One only, for a demonstration cell. It hangs under a robot's tool face, carries five bottle stations in a row and feeds them vacuum.

The tool face is z = 0: four M6 threads on a 50 mm circle at 45°, a 6 mm pin hole on the same circle at 90°, and a 31.5 mm recess, 6 mm deep. The row runs along x.

Stations are 94 mm apart, the middle one under the tool's axis. Each has a flat top at z = -38, a G1/4 male thread reaching 8 mm above it, and a 3 mm peg, 2.5 mm high, 11.5 mm off centre toward +x. With its bottle it weighs about 1 kg; allow for 2 g.

An 8 mm vacuum line, 0.6 bar below atmosphere, arrives above the beam through a G1/4 elbow. Its conduit clamp has two M4 screws 48 mm apart and must take the hose's pull. Keep the mass low; it counts as payload.

The beam must be light, airtight and different in every section, and only one is needed. Laser-sintered PA12 makes structure and air duct one piece, with no tool.

The body is a hollow lens, 72 mm wide at the middle and 26 mm thick, with 3 mm walls. Five necks lead down to the stations. Lengthwise ribs between them tie the flat faces together against the vacuum. The five necks and the inlet also let the powder out.

The outer stations give 2 x 10 x (0.188 + 0.094) = 5.6 N m at the middle, under 2 MPa.

PA12 creeps under screws, so the M6 holes are 8.4 mm wide for steel sleeves, and the G1/4 and M4 holes are sized for bonded brass inserts. A low ring centres the beam in the tool's recess, and a 6.2 mm hole takes a pin. A bracket beside the inlet carries the conduit clamp. The beam also has a rounded end and a small nose.

The model, in CadQuery:

```python
"""Gripper beam. Sintered in one piece; its hollow leads the vacuum to five necks, and ribs tie its flat faces together."""

import math

import cadquery as cq

CLEARANCE = {3: 3.4, 4: 4.5, 5: 5.5, 6: 6.6, 8: 8.5}
LEAD_IN = 0.5
ISO_CIRCLE = 25
ISO_RECESS_R = 15.75
ISO_PIN = 6
ISO_ANGLES = (45, 135, 225, 315)
CUPS, CUP_PITCH = 5, 94
CUP_PLACES = [(k - (CUPS - 1) / 2) * CUP_PITCH for k in range(CUPS)]
BEAM_HALF, BEAM_WIDE, BEAM_R, BEAM_NECK_R, BEAM_EDGE, BEAM_LUG = 13, 72, 15, 14, 11, (20, 24, 25)
BEAM_WALL = 3
BEAM_RIB = 56
BEAM_SEAT = -18
CLAW_KEY = 11.5
CLAW_TOP = -38
LIMITER_R = 4
INLET = (62, 12)
INLET_HEADING = 70
PORT_THREAD = 10
PORT_BOSS_R = 11
PORT_INSERT, SCREW_INSERT = (16, PORT_THREAD), (5.6, 8)  # outside and length
BEAM_LAY = 45  # the beam is drawn as it lies in the powder bed, from corner to corner
ANCHOR_AT = 58
ANCHOR_WIDTH = 18
ANCHOR_SEAT = -2
ANCHOR_SPAN = 48
ANCHOR_BRACKET = 12


def around(radius, angles):
    return [(radius * math.cos(math.radians(a)), radius * math.sin(math.radians(a))) for a in angles]


def bore(points, diameter, z, depth):
    """Round cutters that start at height z; a negative depth leads down."""
    return cq.Workplane("XY", origin=(0, 0, z)).pushPoints(points).circle(diameter / 2).extrude(depth)


INLET_PORT = cq.Location((*INLET, 0), (0, 0, 1), INLET_HEADING)
ANCHOR_PLACE = INLET_PORT * cq.Location((ANCHOR_AT, 0, ANCHOR_SEAT))
ANCHOR_SCREWS = [
    (ANCHOR_PLACE * cq.Location((x, y, 0))).toTuple()[0][:2] for x, y in around(ANCHOR_SPAN / 2, (90, 270))
]
CUP_PORTS = [(x, 0) for x in CUP_PLACES]


def beam_body(inset=0):
    """A lens with round edges, whose ends turn down into the outer necks."""
    end, neck = CUP_PLACES[-1] + BEAM_NECK_R + 4, BEAM_NECK_R + 4
    x, y, crown = end - inset, neck - inset, BEAM_WIDE / 2 - inset
    return (
        cq.Workplane("XY", origin=(0, 0, -2 * BEAM_HALF + inset))
        .moveTo(x, -y)
        .lineTo(x, y)
        .threePointArc((0, crown), (-x, y))
        .lineTo(-x, -y)
        .threePointArc((0, -crown), (x, -y))
        .close()
        .extrude(2 * (BEAM_HALF - inset))
        .edges("|Z")
        .fillet(neck - 1 - inset)
        .faces("|Z")
        .edges()
        .fillet(BEAM_EDGE - inset)
    )


def beam_neck(outer):
    """An inner neck flares into the beam; an outer one swells into its end."""
    if outer:
        root, radius = [(BEAM_NECK_R + 3.5, -24), (BEAM_NECK_R + 3.5, -BEAM_HALF)], 10
    else:
        root, radius = [
            (BEAM_NECK_R, -2 * BEAM_HALF - 1.5),
            (BEAM_NECK_R + 11, -2 * BEAM_HALF + 2),
            (BEAM_NECK_R + 11, -BEAM_HALF),
        ], 8
    profile = (
        cq.Sketch()
        .polygon([(0, CLAW_TOP), (BEAM_NECK_R + 1, CLAW_TOP), *root, (0, -BEAM_HALF), (0, CLAW_TOP)])
        .vertices(cq.selectors.NearestToPointSelector((*root[0], 0)))
        .fillet(radius)
    )
    return cq.Workplane("XZ").placeSketch(profile).revolve(360, (0, 0, 0), (0, 1, 0))


bolts, pin, lug = around(ISO_CIRCLE, ISO_ANGLES), (0, ISO_CIRCLE), (0, 6 - BEAM_WIDE / 2, -BEAM_HALF - 1.5)

nose = (
    cq.Workplane("XY")
    .box(*BEAM_LUG)
    .edges()
    .fillet(3)
    .cut(cq.Workplane("XY", origin=(0, -BEAM_LUG[1] / 2, 0)).box(9, 3, 14))
    .translate(lug)
)

ribs = (
    cq.Workplane("XY", origin=(0, 0, -BEAM_HALF))
    .pushPoints([(x + CUP_PITCH / 2, 0) for x in CUP_PLACES[:-1]])
    .box(BEAM_RIB, BEAM_WALL, 2 * BEAM_HALF)
)
room = (
    beam_body(BEAM_WALL)
    .cut(ribs)
    .cut(bore(bolts, 12 + 2 * BEAM_WALL, -2 * BEAM_HALF, 2 * BEAM_HALF))
    .cut(bore([pin], ISO_PIN + 2 * BEAM_WALL, 0, -(ISO_PIN + BEAM_WALL)))
    .cut(bore([INLET], 2 * PORT_BOSS_R, 0, -(PORT_THREAD + 2)))
)

beam = beam_body().union(nose)
beam = beam.union(
    cq.Workplane("XY")
    .sphere(BEAM_R)
    .rotate((0, 0, 0), (0, 1, 0), 90)
    .translate((CUP_PLACES[0] - BEAM_NECK_R - 7, 0, -BEAM_R - 1))
)
for x in CUP_PLACES:
    beam = beam.union(beam_neck(abs(x) == CUP_PLACES[-1]).translate((x, 0, 0)))

bracket = (
    cq.Workplane(cq.Plane(ANCHOR_PLACE))
    .rect(ANCHOR_WIDTH, ANCHOR_SPAN + 12)
    .extrude(-ANCHOR_BRACKET)
    .edges("|Z")
    .fillet(4)
)
arm = (
    cq.Workplane(cq.Plane(ANCHOR_PLACE))
    .center(-(ANCHOR_AT - 8) / 2, 0)
    .rect(ANCHOR_AT - 8, 30)
    .extrude(-ANCHOR_BRACKET)
)
ring = (
    cq.Workplane("XY", origin=(0, 0, -1))
    .circle(ISO_RECESS_R - 0.15)
    .circle(ISO_RECESS_R - BEAM_WALL)
    .extrude(4)
    .edges("%CIRCLE")
    .chamfer(LEAD_IN)
)

beam = (
    beam.union(bracket.union(arm))
    .union(ring)
    .cut(room)
    .cut(bore(bolts, 12, -2 * BEAM_HALF - 5, 2 * BEAM_HALF + BEAM_SEAT + 5))
    .cut(bore(bolts, 2 * LIMITER_R + 0.4, -2 * BEAM_HALF, 2 * BEAM_HALF))
    .cut(bore([pin], ISO_PIN + 0.2, 0, -ISO_PIN))
    .cut(bore(ANCHOR_SCREWS, SCREW_INSERT[0] + 0.1, ANCHOR_SEAT, -SCREW_INSERT[1]))
    .cut(bore(ANCHOR_SCREWS, CLEARANCE[4], ANCHOR_SEAT, -ANCHOR_BRACKET))
    .cut(bore([INLET], PORT_INSERT[0] + 0.1, 0, -PORT_THREAD))
    .cut(bore(CUP_PORTS, PORT_INSERT[0] + 0.1, CLAW_TOP, PORT_THREAD))
    .cut(bore([INLET], 12, 0, -BEAM_HALF))
    .cut(bore(CUP_PORTS, 12, CLAW_TOP, -CLAW_TOP - BEAM_HALF))
    .cut(bore([(x + CLAW_KEY, 0) for x in CUP_PLACES], 3.4, CLAW_TOP, 3))
)

result = beam.rotate((0, 0, 0), (0, 0, 1), BEAM_LAY)
```
